A caged toy quadcopter needs 400,000 of these propellers a year, turning anticlockwise seen from above and lifting 12 gf each at 34,500 rpm. It sits on a plain 0.8 mm motor shaft that stands 4.8 mm out of the motor's face, starts 0.5 mm above that face and must pass on up to 1.5 mN m; from the shaft's axis the guard leaves a radius of 16.8 mm, and a grid lies 9.1 mm above the motor's face. Fitters must be able to tell its hand at a glance, it will strike curtains and fingers, and the presses don't fill main walls below 0.7 mm.

Blades that hit fingers should be light and bend, so the propeller is moulded in PP. Three blades reach 31 mm across, which leaves about 1.3 mm to the guard. They are 0.7 mm thick over most of their length, the least that the presses fill, with a round nose and a thinner trailing edge. Pitch falls from 26° near the root to 17° at the tip, where the blade moves fastest.

Every section's centroid lies at one height, so spinning pulls the root without bending it. A blade of about 0.047 g at 8.6 mm radius pulls with 5 N over some 3 mm², under 2 MPa on average.

The hole is 0.75 ± 0.03 mm, so it is always 0.02 to 0.08 mm tight over 4 mm of shaft. Peak torque asks for 1.5 / 0.4 = 3.75 N of grip at the shaft's surface; the fit's hold is to be tested. Two raised dots on each blade mark the hand.

CAD program (FreeCAD, mm):

```python
"""Anticlockwise propeller; z = 0 is the hub's foot, 0.5 above the motor's face."""

import math
import FreeCAD as App
import Part
from FreeCAD import Vector

LEAD_IN = 0.3
SHAFT_OUT = 4.8
PROP_D, HUB_D, HUB_H, HUB_R, HUB_GAP = 31.0, 3.2, 5.0, 0.6, 0.5
SHAFT_HOLE_D = 0.75
BLADE_Z = 3.4  # every section's centroid lies at this height, so that spinning pulls the root and doesn't bend it
BLADE_T, BLADE_EDGE = 0.7, 0.22  # the thinnest wall that the shop moulds in PP
BLADE_ROWS = (  # radius, leading y, trailing y, pitch angle, camber, thickness; the first three rows are the root's blend
    (0.9, 1.2, -1.2, 25, 0.0, 2.1),
    (1.8, 1.3, -1.45, 25, 0.05, 1.3),
    (2.8, 1.55, -2.0, 26, 0.15, 0.9),
    (4.2, 1.95, -2.9, 26, 0.3, BLADE_T),
    (6.0, 2.3, -4.1, 25, 0.4, BLADE_T),
    (8.0, 2.6, -4.85, 24, 0.45, BLADE_T),
    (10.0, 2.7, -4.25, 22, 0.45, BLADE_T),
    (12.0, 2.7, -3.05, 20, 0.35, BLADE_T),
    (13.7, 2.5, -2.0, 18, 0.25, BLADE_T),
    (14.8, 2.15, -1.25, 17, 0.15, 0.65),
    (15.3, 1.7, -0.8, 17, 0.1, 0.55),
    (PROP_D / 2, 1.0, -0.3, 17, 0.0, 0.4),
)
AEROFOIL = ((0.02, 0.55), (0.1, 0.95), (0.33, 1.0), (0.65, 1.0), (0.85, 0.95))  # share of the chord, share of the thickness
AEROFOIL_CENTROID = (0.49, 0.71)  # share of the chord, share of the camber
DOT_D, DOT_H, DOT_PITCH, BLADE_DOT_AT = 0.8, 0.3, 1.5, 4.6  # two dots on each anticlockwise blade, one on each clockwise blade


def run(height, angle):
    return height * math.tan(math.radians(angle))


def camber_point(row, share, rise=0.0):
    """A point of a blade section's camber line, at this share of the chord from the leading edge."""
    x, lead, trail, pitch, camber, _ = row
    chord, (along, up) = lead - trail, AEROFOIL_CENTROID
    height = run((along - share) * chord, pitch) + camber * (4 * share * (1 - share) - up)
    return Vector(x, lead - share * chord, BLADE_Z + height + rise / math.cos(math.radians(pitch)))


def blade():
    """A cambered, twisted blade of the anticlockwise propeller, with a round nose and a fine trailing edge."""
    sections = []
    for row in BLADE_ROWS:
        halves = [*[(share, part * row[-1] / 2) for share, part in AEROFOIL], (1, max(BLADE_EDGE, row[-1] / 4) / 2)]
        back, face = ([camber_point(row, share, way * half) for share, half in halves] for way in (1, -1))
        steps = [math.sqrt(share) for share, _ in halves]
        skin = Part.BSplineCurve()
        skin.interpolate(Points=[*back[::-1], camber_point(row, 0), *face], Parameters=[*[-t for t in steps[::-1]], 0.0, *steps])
        sections.append(Part.Wire([skin.toShape(), Part.LineSegment(face[-1], back[-1]).toShape()]))
    return Part.makeLoft(sections, True, False, False, 8)


def bladed_hub(dots):
    axis = Vector(0, 0, 1)
    hub = Part.makeCylinder(HUB_D / 2, HUB_H)
    hub = hub.makeFillet(HUB_R, [e for e in hub.Edges if e.CenterOfMass.z > HUB_H - 0.01])
    hub = hub.rotated(Vector(), axis, 60)

    one = [blade()]
    for i in range(dots):
        x = BLADE_DOT_AT + (i - (dots - 1) / 2) * DOT_PITCH
        one.append(Part.makeCylinder(DOT_D / 2, DOT_H + BLADE_T / 2, Vector(x, 0, BLADE_Z + BLADE_T / 2)))
    rotor = hub
    for part in one:
        rotor = rotor.multiFuse([part.rotated(Vector(), axis, angle) for angle in (0, 120, 240)])
    rotor = rotor.removeSplitter()

    rotor = rotor.cut(Part.makeCylinder(SHAFT_HOLE_D / 2, SHAFT_OUT - HUB_GAP))
    return rotor.cut(Part.makeCone(SHAFT_HOLE_D / 2 + LEAD_IN, SHAFT_HOLE_D / 2, LEAD_IN))


def make_propeller_ccw():
    return bladed_hub(dots=2)


result = make_propeller_ccw()
Part.show(result)
```
